Pushing from behind the port wing of a 29 g toy jet, this propeller blows aft and turns right-handed about the axis that points aft. It goes on a plain 0.8 mm motor shaft that stands 6.5 mm out of the motor's face; a fixed holder reaches 1.1 mm from that face. The motor gives 0.36 mN m at 30,000 rpm and 0.9 stalled, and level flight is at about 7 m/s and 22,000 rpm. The fuselage side is 33 mm from the shaft and the floor 37 mm. The starboard motor turns the other way, and carries this propeller's mirror image on a like shaft. Owners replace it by hand after a crash. 100,000 a year.

A part that strikes the ground should bend before it breaks, so it is moulded in PA6, with two blades and a diameter of 45 mm. That leaves about 10 mm to the fuselage and 15 to the floor.

At 7 m/s and 22,000 rpm it advances 19 mm a turn, which is 11.5 degrees at 15 mm radius. The blade is set at 14 degrees there, and twists from 24 at the root to 10 at the tip. It is widest at that radius, 7.6 mm, and about 0.8 mm thick. At 30,000 rpm a blade of about 0.09 g pulls with some 12 N, or about 6 MPa at its root, which is little for PA6.

The hub is 3 mm across and 6 long. Three flats in its bore, 0.71 mm across their inscribed circle, are crushed by the shaft over about 3.4 mm. They grip without glue and forgive small errors in size.

The starboard propeller fits this shaft just as well, but here it would blow forward, and without a mark nothing would tell an owner which is which. So both blades bear a raised L on the aft face, 3 mm high and 0.2 mm proud. It is read from behind, where the port wing is on the left, and sits at 10 mm radius, where the blade is slower than further out and the letter drags less. The starboard propeller's designer is asked for an R of the same size in the same place, since mirroring this part would only give a reversed L.

CAD program (FreeCAD, mm):

```python
"""Port propeller."""

import math
import FreeCAD as App
import Part
from FreeCAD import Vector

SHAFT_OUT = 6.5
PROP_GAP, HUB_D, HUB_LENGTH = 2.8, 3, 6
HUB_BORE, HUB_FLATS = 0.9, 0.71  # three flats in the bore are crushed by the shaft
BLADE_AT, BLADE_THICK = 3.4, 0.75  # along the hub
BLADE_CAMBER = 0.05  # of the chord: the blade bows toward the nose, and its aft face is nearly flat
BLADE = [(1, 2.2, 24), (4, 3, 24), (9, 5.6, 19), (15, 7.6, 14), (19.5, 7.2, 11), (21.7, 5.4, 10), (22.5, 3, 10)]  # radius, chord, angle
LETTER, LETTER_PROUD = [(9, -1.5), (11, -1.5), (11, -0.8), (9.7, -0.8), (9.7, 1.5), (9, 1.5)], 0.2  # an L for the port side, read from behind


def curve(poles):
    """A smooth curve from the first control point to the last."""
    spans = len(poles) - 3
    spline = Part.BSplineCurve()
    spline.buildFromPolesMultsKnots(poles, [4] + [1] * (spans - 1) + [4], [float(k) for k in range(spans + 1)], False, 3)
    return spline.toShape()


def row_at(rows, s):
    """The row at station s, on curves through the rows that never overshoot them."""
    rates = [[(v - u) / (b[0] - a[0]) for u, v in zip(a, b)] for a, b in zip(rows, rows[1:])]
    slopes = [rates[0], *([2 * p * q / (p + q) if p * q > 0 else 0 for p, q in zip(a, b)] for a, b in zip(rates, rates[1:])), rates[-1]]
    k = max([0, *(i for i in range(len(rows) - 1) if rows[i][0] <= s)])
    h = rows[k + 1][0] - rows[k][0]
    t = (s - rows[k][0]) / h
    return [(1 + 2 * t) * (1 - t) ** 2 * a + t * (1 - t) ** 2 * h * p + t * t * (3 - 2 * t) * b + t * t * (t - 1) * h * q
            for a, b, p, q in zip(rows[k], rows[k + 1], slopes[k], slopes[k + 1])]


def faired(rows, steps):
    """Rows at even stations."""
    start, end = rows[0][0], rows[-1][0]
    return [row_at(rows, start + (end - start) * k / steps) for k in range(steps + 1)]


def blade_point(radius, angle, x, y):
    """A point across the blade at that radius, with x along the chord toward the leading edge."""
    c, s = math.cos(math.radians(angle)), math.sin(math.radians(angle))
    return Vector(radius, x * c + y * s, BLADE_AT - x * s + y * c)


def make_port_propeller():
    """Turns right-handed about z, which points aft, and blows along z. The hub's front end is at z = 0, PROP_GAP aft of the motor's face."""
    sections = []
    for radius, chord, angle in faired(BLADE, 14):
        half, thick = chord / 2, BLADE_THICK / 2 * (1 + 1.2 / radius ** 0.5 / 2)
        aft, fore = thick - BLADE_CAMBER * chord, -thick - BLADE_CAMBER * chord
        poles = [blade_point(radius, angle, x, y) for x, y in
                 [(-half, 0.2), (-0.4 * half, aft), (0.5 * half, aft), (half, 0.5 * thick), (half, -0.5 * thick), (0.5 * half, fore),
                  (-0.4 * half, fore), (-half, -0.2)]]
        sections.append(Part.Wire([curve(poles), Part.LineSegment(poles[-1], poles[0]).toShape()]))
    blade = Part.makeLoft(sections, True, False, False, 8)

    # its top follows the blade's aft face
    outline = Part.makePolygon([Vector(x, y, BLADE_AT - 2) for x, y in LETTER + LETTER[:1]])
    letter = Part.Face(outline).extrude(Vector(0, 0, 4))
    letter = letter.common(blade.translated(Vector(0, 0, LETTER_PROUD)))
    blade = blade.fuse(letter)

    profile = [(0, 0), (HUB_D / 2 - 0.1, 0), (HUB_D / 2, BLADE_AT), (HUB_D / 2 - 0.05, HUB_LENGTH - 1), (HUB_D / 2 - 0.6, HUB_LENGTH), (0, HUB_LENGTH)]
    hub = Part.Face(Part.makePolygon([Vector(x, 0, z) for x, z in profile + profile[:1]]))
    hub = hub.revolve(Vector(0, 0, 0), Vector(0, 0, 1), 360)
    propeller = hub.fuse([blade, blade.rotated(Vector(0, 0, 0), Vector(0, 0, 1), 180)]).removeSplitter()

    # pressed on the 0.8 shaft, down to the bore's floor
    half_arc = math.pi / 3 - math.acos(HUB_FLATS / HUB_BORE)
    arcs = []
    for k in range(3):
        middle = k * 2 * math.pi / 3
        arcs.append([Vector(HUB_BORE / 2 * math.cos(a), HUB_BORE / 2 * math.sin(a), 0) for a in (middle - half_arc, middle, middle + half_arc)])
    edges = []
    for k, points in enumerate(arcs):
        edges.append(Part.Arc(*points).toShape())
        edges.append(Part.LineSegment(points[2], arcs[(k + 1) % 3][0]).toShape())
    bore = Part.Face(Part.Wire(edges)).extrude(Vector(0, 0, SHAFT_OUT - PROP_GAP))
    propeller = propeller.cut(bore)
    return propeller.cut(Part.makeCone(HUB_BORE / 2 + 0.15, HUB_FLATS / 2 - 0.05, 0.45))  # lead-in


result = make_port_propeller()
Part.show(result)
```
